A track's rear idler swings between two arms, one on each side of the wheel. Please design the arm; we need 48 a year, and one shape should do for both sides.

Measured along the arm from its pivot: the pivot's journal is at 0, a strut's trunnion at 94 mm, and the idler's fixed axle at 154 mm. The two journals are 15.94 mm and turn in flanged dry bushes, 18 mm outside and 9 mm long with the 1 mm flange, which must be pressed in from the wheel's side. The idler's axle is 12 mm and has an M8 thread in its end; it stops 0.2 mm short of the arm, so that the screw clamps the arm against the wheel's shim.

Between the wheel's shim and the track plate there are 9.5 mm, and the arm mustn't touch the plate. The chain passes over the idler at a radius of 45 mm.

The strut pushes almost square to the arms, with up to 2,415 N on the pair. Expect mud.

All three axes lie on one line, so the arm is a flat link with round ends, 154 mm between the end centres and 44 mm wide. The 22 mm end radius stays well inside the chain.

At 7.94 mm thick it leaves 1.6 mm to the track plate. The idler's screw therefore has to be flush: its 9 mm hole is countersunk to 17.9 mm on the outer face. The bushes' seats are 18 mm, reamed, with a small lead-in on the inner face where they are pressed in. The plate is nearly as thick as the bush is long under its flange.

Each arm takes half the strut's push, 1,208 N, between pivot and idler. That bends the section through the middle eye with 44 N m, or 19 MPa, so 6061-T6 has plenty in hand.

The blank is laser cut, and only the bores are machined. Turned over, the same piece fits the other side of the wheel.

CAD program (FreeCAD, mm):

```python
"""Tension arm."""

import FreeCAD as App
import Part
from FreeCAD import Vector

RIM_T = 7.94
CLEAR = {3: 3.4, 4: 4.5, 5: 5.5, 6: 6.6, 8: 9, 10: 11}  # ISO 273 clearance holes
LEAD = 0.5  # lead-in chamfer
ARM_L, ARM_PUSH, ARM_W, ARM_T, ARM_SINK_D = 154, 94, 44, RIM_T, 17.9
ARM_EYES = [(0, 0), (ARM_PUSH, 0)]
BUSH = (16, 18, 9)


def countersunk_hole(radius, sink_radius, point, direction):
    """Cutter through the arm from point, with a 90 degree countersink there."""
    hole = Part.makeCylinder(radius, ARM_T, point, direction)
    sink = Part.makeCone(sink_radius, radius, sink_radius - radius, point, direction)
    return hole.fuse(sink)


r = ARM_W / 2
outline = Part.Wire([
    Part.LineSegment(Vector(0, -r, 0), Vector(ARM_L, -r, 0)).toShape(),
    Part.Arc(Vector(ARM_L, -r, 0), Vector(ARM_L + r, 0, 0), Vector(ARM_L, r, 0)).toShape(),
    Part.LineSegment(Vector(ARM_L, r, 0), Vector(0, r, 0)).toShape(),
    Part.Arc(Vector(0, r, 0), Vector(-r, 0, 0), Vector(0, -r, 0)).toShape(),
])
arm = Part.Face(outline).extrude(Vector(0, 0, ARM_T))
for x, y in ARM_EYES:
    arm = arm.cut(countersunk_hole(BUSH[1] / 2, BUSH[1] / 2 + LEAD, Vector(x, y, 0), Vector(0, 0, 1)))
arm = arm.cut(countersunk_hole(CLEAR[8] / 2, ARM_SINK_D / 2, Vector(ARM_L, 0, ARM_T), Vector(0, 0, -1)))

result = arm.removeSplitter()
Part.show(result)
```
